On a spraying drone the tank hangs between leaning legs, and a smaller pump tray hangs there too. Design the bracket between leg and load. The leg is a 20 mm tube at 22 degrees from upright, leaning toward the load as it rises; take the datum on its axis at the bracket's height. The load's face is upright, 38 mm inboard, with two M4 threads level with the datum, 16 mm to each side. The leg has a 3.4 mm cross hole, parallel to that face, 7.5 mm down the leg from the datum. A one-sided hard landing puts 240 N of downward load on a bracket. The tank's threads can be half a millimetre out of place, and everything gets wet with chemicals. Six go on each drone, 6,000 a year.

One bracket serves tank and tray, so a single mould covers all 6,000. It is glass-filled nylon: a ring on the leg, an upright foot against the load, and a 4 mm web between them.

The ring is 26 mm long with 3 mm walls, and its bore opens by 0.55 degrees from the middle both ways for two core pins. An M3 bolt through the leg's hole keeps it from sliding.

The load acts 25 mm from the ring's edge, so the web sees 240 x 25 = 6 N m. It is about 19 mm deep there, with a modulus of about 240 mm³, so the stress is 25 MPa.

The foot is 4 mm thick at its screws, 43 mm wide and 26 mm high in the middle. Its holes are 5 mm for M4 screws, which gives the half millimetre each way that the tank needs.

The model, in CadQuery:

```python
"""Leg hanger. A ring on a leg with an upright foot for the tank or the pump tray; y points inward."""

import math
import cadquery as cq

M3_CLEAR = 3.4
LEG_D = 20
LEG_LEAN = 22
SKID_Y = 285
SKID_Z = 13
SOCKET_PLAY = 0.2
FITTING_WALL = 3
TANK_HANGER_Z = 290
HANGER_HOLES, FOOT_T = 16, 4
HANGER_HOLE_D = 5
HANGER_BOLT = 7.5  # down the leg, so that a straight driver reaches the foot's screws
TANK_SIDE = 135


def tan(angle):
    return math.tan(math.radians(angle))


def leg_y(z):
    """How far a leg's axis stands out from the middle at height z."""
    return SKID_Y - (z - SKID_Z) * tan(LEG_LEAN)


HANGER_REACH = leg_y(TANK_HANGER_Z) - TANK_SIDE


def bolt_seat(d):
    """From a tube's axis to the flat under its cross bolt's head or nut."""
    return d / 2 + FITTING_WALL - 0.5


def cross_hole(z, d):
    """A cross bolt's hole along x through a fitting on an upright tube of diameter d, with a flat seat at each end."""
    seat = bolt_seat(d)
    end, seat_r = seat + 1, 7.6 / 2
    end_r = seat_r + tan(10)
    return (
        cq.Workplane("XZ", origin=(0, 0, z))
        .polyline([
            (-end, 0), (-end, end_r), (-seat, seat_r), (-seat, M3_CLEAR / 2),
            (seat, M3_CLEAR / 2), (seat, seat_r), (end, end_r), (end, 0),
        ])
        .close()
        .revolve(360, (0, 0), (1, 0))
    )


def lean(body):
    """Tilt an upright body to the leg's axis."""
    return body.rotate((0, 0, 0), (1, 0, 0), -LEG_LEAN)


def foot_ridge(holes):
    """The section of a foot along x: it thins toward both ends by the draft, and has its full thickness at the bolts."""
    rise = lambda x: FOOT_T + (holes - abs(x)) * tan(0.55) - 0.03
    return [(x, HANGER_REACH - y) for x, y in [(-40, -1), (40, -1), *((x, rise(x)) for x in (40, 0, -40))]]


drilled = True

back = HANGER_REACH - FOOT_T

ring = lean(cq.Workplane("XY").cylinder(26, LEG_D / 2 + FITTING_WALL))

web = (
    cq.Workplane("YZ")
    .polyline([(7, -13), (back + 1, -10), (back + 1, 10), (12, 6)])
    .close()
    .extrude(2, taper=2)
    .mirror("YZ", union=True)
)

foot_end = HANGER_HOLES + 5.5
foot = (
    cq.Workplane("XZ", origin=(0, HANGER_REACH, 0))
    .polyline([(foot_end, 8), (0, 13), (-foot_end, 8), (-foot_end, -8), (0, -13), (foot_end, -8)])
    .close()
    .extrude(FOOT_T + 1)
    .edges("|Y")
    .fillet(4)
    .intersect(cq.Workplane("XY").polyline(foot_ridge(HANGER_HOLES)).close().extrude(20, both=True))
)

# The socket widens from the middle toward both ends
socket_r = (LEG_D + SOCKET_PLAY) / 2
mouth_r = socket_r + 13 * tan(0.55)
socket = lean(
    cq.Workplane("XZ")
    .polyline([(0, -13), (mouth_r, -13), (socket_r, 0), (mouth_r, 13), (0, 13)])
    .close()
    .revolve(360, (0, 0), (0, 1))
)

hanger = (
    ring.union(web)
    .union(foot)
    .cut(socket)
    .cut(lean(cross_hole(-HANGER_BOLT, LEG_D)))
)
if drilled:
    hanger = hanger.cut(
        cq.Workplane("XZ", origin=(0, HANGER_REACH, 0))
        .pushPoints([(-HANGER_HOLES, 0), (HANGER_HOLES, 0)])
        .circle(HANGER_HOLE_D / 2)
        .extrude(FOOT_T + 1)
    )

result = hanger
```
